- Holds a fibre-laser receiver at the right distance from the lens that makes its light parallel.
- Datum: optical axis; z = 0 is the flat plate it stands on.
- Plate: four M4 screws from below on a 52 circle, and two 3 mm dowels at ±26 that stand out of it. A ring seal lies in the plate.
- Lens: 40 across, 8 thick, focal length 150, resting on the plate and pressed there by a 2 mm O-ring.
- Receiver: a flat foot with a centring spigot 28 across and 3 deep, and four M3 screws on a 48 circle. The fibre's tip sits 22 above its foot.
- The light spreads at a numerical aperture of 0.1.
- A tugged fibre pulls 50 N sideways, 275 above the foot.
- The inside must stay free of dust. 200 a year.

The optics set the length. The fibre's tip must be 150 mm from the middle of the lens, which lies at z = 4, so the receiver's foot belongs at 150 + 4 − 22 = 132 mm.

Everything lies on one axis, so the body is turned from 6061, 74 mm across. The lens sits in a 40.1 mm recess at the foot. Above it the bore is 36 mm, then 24 mm from z = 80 up, where the beam is only about 15 mm wide. A 28 mm seat at the top centres the receiver, with an O-ring groove round it.

A 50 N tug makes 20 Nm at the foot, or under 300 N on each M4 screw. Two reamed holes fit the plate's dowels. Three waists turned to 66 mm take off 0.16 kg. Four flats are milled near the top, where the end tapers.

The model, in CadQuery:

```python
"""Collimator."""

import math
import cadquery as cq

PITCH = {3: 0.5, 4: 0.7}
SQUEEZED = 0.76
GROOVE_W = {1.5: 2, 2: 2.6, 3: 3.7}
CORD = 1.5  # of the seals between flat faces
EASED = 0.02  # on the hole that a dowel slides into; reamers are stocked in hundredths

BEAM_D = 36  # ways for a beam of 30: a numerical aperture of 0.1, collimated over 150
RECEIVER_RING = 33  # bore of the O-ring under the fibre receiver
R, H = 37, 132
GROOVES = ((0, 21), (30, 53), (62, 86))
WAIST = 33
FLATS, FLAT_SPAN = 66, (86, 120)
LENS = (40, 8)
MOUTH, CONE = 24, 80
PCD, FIBRE_PCD = 52, 48
PILOT = (28, 3)
LENS_CORD = 2  # an O-ring presses each lens onto its plate
LENS_GAP = LENS_CORD * SQUEEZED


def turned(profile):
    """A solid of revolution about z through (r, z)."""
    return cq.Workplane("XZ").polyline(profile).close().revolve(360, (0, 0), (0, 1))


def ring(tool, d, count, start=0):
    return (
        cq.Workplane("XY")
        .polarArray(d / 2, start, 360, count)
        .eachpoint(lambda place: tool.val().moved(place))
    )


def thread_depth(m, length, grip):
    return math.ceil(length - grip + 1.5 * PITCH[m])


def blind_thread(m, depth, proud=0.5):
    core, floor = round(m - PITCH[m], 1) / 2, -depth - 2 * PITCH[m]
    return turned([(0, proud), (m / 2, proud), (m / 2, -depth), (core, -depth), (core, floor), (0, floor - 0.36 * core)])


def dowel_hole(d, depth):
    r, drilled = (d + EASED) / 2, d / 2 - 0.1
    reamed, point = depth + 1.9, 0.6
    return turned([(0, 0), (r, 0), (r, -reamed), (drilled, -reamed), (drilled, -depth - 2), (0, -depth - 2 - point * drilled)])


def flipped(tool):
    return tool.rotate((0, 0, 0), (1, 0, 0), 180)


def collimator_profile():
    lens = (LENS[0] + 0.1) / 2
    pilot, floor = PILOT[0] / 2, H - PILOT[1] - 1  # H7, centres the fibre receiver
    grooves = [p for low, high in GROOVES for p in ((R, low), (WAIST, low), (WAIST, high), (R, high))][1:]
    return [(BEAM_D / 2, LENS[1] + LENS_GAP), (lens, LENS[1] + LENS_GAP), (lens, 0), *grooves, (R, FLAT_SPAN[1]), (R - 7, H),
            (pilot + 0.5, H), (pilot, H - 0.5), (pilot, floor), (MOUTH / 2, floor), (MOUTH / 2, CONE), (BEAM_D / 2, CONE)]


collimator = turned(collimator_profile())

flats = (
    cq.Workplane("XY", origin=(0, 0, FLAT_SPAN[0] - 1))
    .rect(100, 100)
    .rect(FLATS, FLATS)
    .extrude(H - FLAT_SPAN[0] + 1)
)
collimator = collimator.cut(flats)

collimator_thread = flipped(blind_thread(4, thread_depth(4, 12, 6)))
collimator = collimator.cut(ring(collimator_thread, PCD, 4, 45))

fibre_thread = blind_thread(3, thread_depth(3, 16, 12)).translate((0, 0, H))
collimator = collimator.cut(ring(fibre_thread, FIBRE_PCD, 4, 45))

face_groove = (
    cq.Workplane("XY", origin=(0, 0, H))
    .circle((RECEIVER_RING + CORD + GROOVE_W[CORD]) / 2)
    .circle((RECEIVER_RING + CORD - GROOVE_W[CORD]) / 2)
    .extrude(-SQUEEZED * CORD)
)
collimator = collimator.cut(face_groove)

collimator = collimator.cut(ring(flipped(dowel_hole(3, 4)), PCD, 2))

result = collimator
```
